Where two links of a robot arm meet, an open gap must be covered while one side turns against the other at up to 180°/s. Both sides offer a land of 112.4 mm diameter in a groove 6 mm wide: measured from the first groove wall, the lands run from 0 to 1 mm and from 4.7 to 6 mm. A rubber band of 112.4 mm free bore will lie over this part and press it inward. The part goes on after the joint has been screwed together, must stay on both lands from 0 °C to a seam temperature of 80 °C, and is needed 12,000 times a year.

PTFE slides dry on both lands, at 0.18 m/s at full speed. The ring is turned as a thin sleeve, 112.4 mm bore and 0.8 mm wall, so it can be opened by hand. At 5.7 mm wide it has 0.3 mm of side play and still rests on both lands.

It has to go round a closed joint, so it is split. The cut runs at 45°, which keeps it from opening straight across the gap, and the band covers it.

PTFE grows far more than metal. From 20 to 80 °C the circumference gains about 130 × 10⁻⁶ × 60 × 356 = 2.8 mm, of which the metal follows 0.3 to 0.5. The slit is 2 mm wide, or 2.8 mm measured round the ring, so the ends do not meet and lift the ring off its lands.

The model, in build123d:

```python
"""Large slide ring. Split on the slant, so that it opens to go round a finished seam; the band covers the cut.
The groove's first wall lies at z = 3.5 and its second at z = 9.5, against which the ring is drawn"""

import math
from types import SimpleNamespace
from build123d import *

def sin(a):
    return math.sin(math.radians(a))


def cos(a):
    return math.cos(math.radians(a))


def evenly(count, first=0):
    return [first + 360 * k / count for k in range(count)]


def circle_of(radius, angles):
    return [(radius * cos(a), radius * sin(a)) for a in angles]


SHOULDER_HEIGHT = 89.2
UPPER_OFFSET = 135.85
WRIST_STEP = 94.65
RATIO = 101
EFFICIENCY = 0.75
FOOT_HEIGHT, WRIST_PORT_HEIGHT = 20, 48
JOINT_SIZES = dict(
    name=("Large", "Small"),
    seam_r=(58, 37.5), barrel_r=(58.6, 38), blend=(16, 11),
    port_z=(SHOULDER_HEIGHT - FOOT_HEIGHT, WRIST_PORT_HEIGHT),
    port_x=(UPPER_OFFSET - SHOULDER_HEIGHT + FOOT_HEIGHT, WRIST_STEP - WRIST_PORT_HEIGHT),
    rim_z=(106, 73), slant=(21, 20),
    # the seam: bright rim, keyhole plate, gap for the spanner, the housing's nose, the start of its skin
    bright=(3.5, 2.5), keyhole_t=(4.5, 3.5), nose_z=(8.2, 6.3), skin_z=(9.5, 7.5), nose_r=(56.2, 35.95),
    scarf_gap=(2, 1.2),  # the slide ring's slit, into which it grows when warm
    pilot_r=(46, 27), pilot_h=(4, 4), hub_h=(6, 5), align_angle=(15, 0),
    bolt=(4, 3), link_length=(12, 10), link_r=(51, 31.5), keyhole_d=(8.5, 6.8), twist=(9, 12),
    port_angles=(evenly(12), [a for a in evenly(10) if a % 180]),
    # strain wave gear
    gear_size=(25, 14), gear_r=(55, 35), spline_r=(42.5, 25), pitch_r=(32, 18), race_r=(45, 27), output_seal_r=(46.5, 28),
    spline_z=(11, 8.5), inner_z=(21, 15), outer_z=(22, 17), hat_z=(37, 29.5), shoulder_z=(40, 32),
    gear_bolt_r=(51, 32), gear_bolts=(12, 8), output_bolt_r=(38.5, 22), output_bolts=(16, 8), gear_bolt_length=(25, 20), sunk_z=(3, 2),
    cord=(1, 0.8), spline_ring=(67, 37.5), hat_ring=(94, 57.5),  # its two O-rings: their thickness and bores
    # the casting's inside
    wall=(3.4, 3), rib_r=(3.3, 3), rib_draft=(1, 1.4),
    room_r=(54.2, 34.3), web_z=(44, 36), ledge_z=(45.5, 38), ledge_r=(47, 29.5), sleeve_r=(37.5, 27.8), sleeve_z=(84, 56),
    # motor and shaft
    stator_r=(34, 25), gap_r=(21.5, 15.5), stack_z=(52, 43), stack=(26, 8), lead_angle=(24, 22),
    bearing=("6805", "6802"), journal=(25, 15), bearing_d=(37, 24), bearing_w=(7, 5), inner_ring_d=(28.8, 17.9),
    shaft_bore=(19, 11), shaft_d=(28, 17), collar_r=(16, 10.5), seal_d=(38, 25), seal_w=(5, 4), front_seal_d=(32, 21), front_seal_w=(4, 3),
    key=(3, 2), key_length=(8, 6),  # DIN 6885 A
    tube_d=(17, 10), tube_bore=(14, 8), tube_bearing=("F6703", "F6700"), tube_bearing_d=(23, 15),
    liner_bore=(11.5, 6), liner_bell=(2.5, 1.8),  # the liner of the tube's rear mouth
    # cooling plate, brake, board and encoder bracket
    plate_r=(53.5, 34), plate_rim_r=(46, 27), plate_z=(89, 60), flat_x=(41, 26), rim_gap=(50, 25),
    plate_bolt_r=(39.5, 30.5), plate_angles=(evenly(4, 45), (95, 145, 215, 265)),
    # the brake's clutch: the shaft's tail and its flats, the friction washers, the disc spring (thickness, free and fitted height), a DIN 471 circlip
    tail_d=(23, 14), flats=(21.4, 12.8), washer_d=(35, 24), disc_spring=((0.55, 1.35, 0.85), (0.35, 0.8, 0.5)),
    groove_d=(22, 13.4), circlip_t=(1.2, 1), star_arm=((8, 3.5), (5.5, 3)), hub_screw_angle=(245, 270),
    brake_r=(29, 20), brake_angle=(90, 120), magnet_r=(15, 10.5), clip_r=(21, 14.5), clip_angle=(-90, -120), clip_h=(14, 11), bundle=(3.2, 2.2),
    post_r=(50, 30.5), post_angles=(evenly(4, 45), evenly(3, 60)), post_h=(5, 10), cap_posts=((20, 7, 7, 20), (10, 10, 10)),
    # the board's sockets from J1 on (x, y, turn): the wires come through the axis on one side, and through the port on the other
    plugs=("Micro-Fit", "XH"), power_pins=(("+48V", "GND") * 2, ("+48V", "GND")),
    sockets=({"axis power": (9, -39, 0), "axis data": (-3, -41, 0), "port power": (33, -16, 90), "port data": (36, -24, 90),
              "motor": (34.5, 12, 90), "encoder": (-37, 0, 90), "wrist power": (-15, -39, 0)},
             {"axis power": (-9.5, -22.5, 0), "axis data": (-17, -20.5, 0), "port power": (20.5, -13.5, 90), "port data": (21.2, -20.2, 0),
              "motor": (21, 7, 90), "encoder": (-23.5, -13, 0)}),
    # where the port's wires rise past the board, and the free lengths: through the joint, motor and encoder leads, power and data branches
    fork=((47, -12, 104), (30.5, -8, 74)), through=((149, 144), (116, 113)), leads=((80, 15), (62, 22)), lead_gauge=(16, 22), lead_pitch=(2.1, 1.2),
    branches=({"axis": (29, 30), "port": (41, 24)}, {"axis": (19, 25), "port": (29, 26)}),
    # the cap above its bead, row by row (radius, height on the axis, slant): wall, rounded edge, crown
    cap_rows=([(58.8, 110, 21), (56.2, 120.5, 13.5), (55, 124, 12), (52.8, 127, 11),
               (49.6, 129.2, 10.3), (46, 130.2, 10), (32, 131.4, 10), (18, 132.1, 10), (4, 132.4, 10)],
              [(38.3, 78, 20), (36.6, 95, 3), (35.8, 97.8, 2.6), (34.2, 100, 2.3),
               (31.9, 101.6, 2), (29, 102.4, 2), (20, 103.4, 2), (11, 104, 2), (3, 104.2, 2)]),
    rated=(108, 11), peak=(150, 28),  # N m: the gear's limit for mean torque, and the controller's limit
    motor_torque=(1.5, 0.27), torque_constant=(0.135, 0.09),  # N m, N m/A
)
LARGE, SMALL = (SimpleNamespace(**{key: pair[k] for key, pair in JOINT_SIZES.items()}) for k in (0, 1))
BOARD_T = 1.6
BRACKET_T = 2
STAR_T = 2.5
WASHER_T = 1
SLIDE_T = 0.8
SLIDE_PLAY = 0.3
SCARF = 45
for j in (LARGE, SMALL):
    j.link_angles = [a for a in j.port_angles if a % 180]  # no spanner reaches the two places in the crotch
    j.link_depth = j.link_length - j.keyhole_t + 1.1
    j.plate_bolts = circle_of(j.plate_bolt_r, j.plate_angles)
    j.front_z = j.spline_z - 1 - j.bearing_w
    j.rear_z = j.plate_z - 2 - j.bearing_w
    j.front_seal_z = j.front_z - 0.5 - j.front_seal_w
    j.key_z = (j.spline_z - 1 + j.inner_z) / 2
    j.clutch_z = j.plate_z + 0.5
    j.star_z = j.clutch_z + WASHER_T
    j.spring_z = j.star_z + STAR_T + WASHER_T
    j.circlip_z = j.spring_z + j.disc_spring[2]
    j.board_z = j.plate_z + 12
    j.board_top = j.board_z + BOARD_T
    j.bracket_z = j.board_top + j.post_h
    j.bracket_top = j.bracket_z + BRACKET_T
    j.tube_end = j.bracket_top + 5
    j.reader_x = -j.magnet_r - 4.5
    j.disc_r = j.brake_r - 4
    j.shaft_span = (j.front_seal_z + 0.8, j.board_z - 0.7)
    j.disc_screw_z = j.shaft_span[1] - 1.7
    j.mouth_z = -j.hub_h - 2
    j.amps = round(j.rated / (RATIO * EFFICIENCY * j.torque_constant), 1)


def corners(points):
    """A profile's (r, z) corners; a third number chamfers that corner."""
    out = []
    for before, here, after in zip(points[-1:] + points[:-1], points, points[1:] + points[:1]):
        for other in (before, after) if len(here) > 2 else ():
            share = here[2] / math.dist(here[:2], other[:2])
            out.append((here[0] + (other[0] - here[0]) * share, here[1] + (other[1] - here[1]) * share))
        if len(here) == 2:
            out.append(here)
    return out


def section(points):
    """The sketch of a round piece's half section, in the XZ plane."""
    return Face(Wire.make_polygon([(r, 0, z) for r, z in corners(list(points))]))


def ring(inner, outer, z0, z1):
    return section([(inner, z0), (outer, z0), (outer, z1), (inner, z1)])


def scarf(j):
    return Pos(j.nose_r, 0, (j.bright + j.skin_z) / 2) * Rot(-SCARF, 0, 0)


j = LARGE

with BuildPart() as part:
    revolve(Rot(0, 0, 180) * ring(j.nose_r, j.nose_r + SLIDE_T, j.bright + SLIDE_PLAY, j.skin_z), Axis.Z)
    with Locations(scarf(j)):
        Box(6, 14, j.scarf_gap, mode=Mode.SUBTRACT)

result = part.part
```
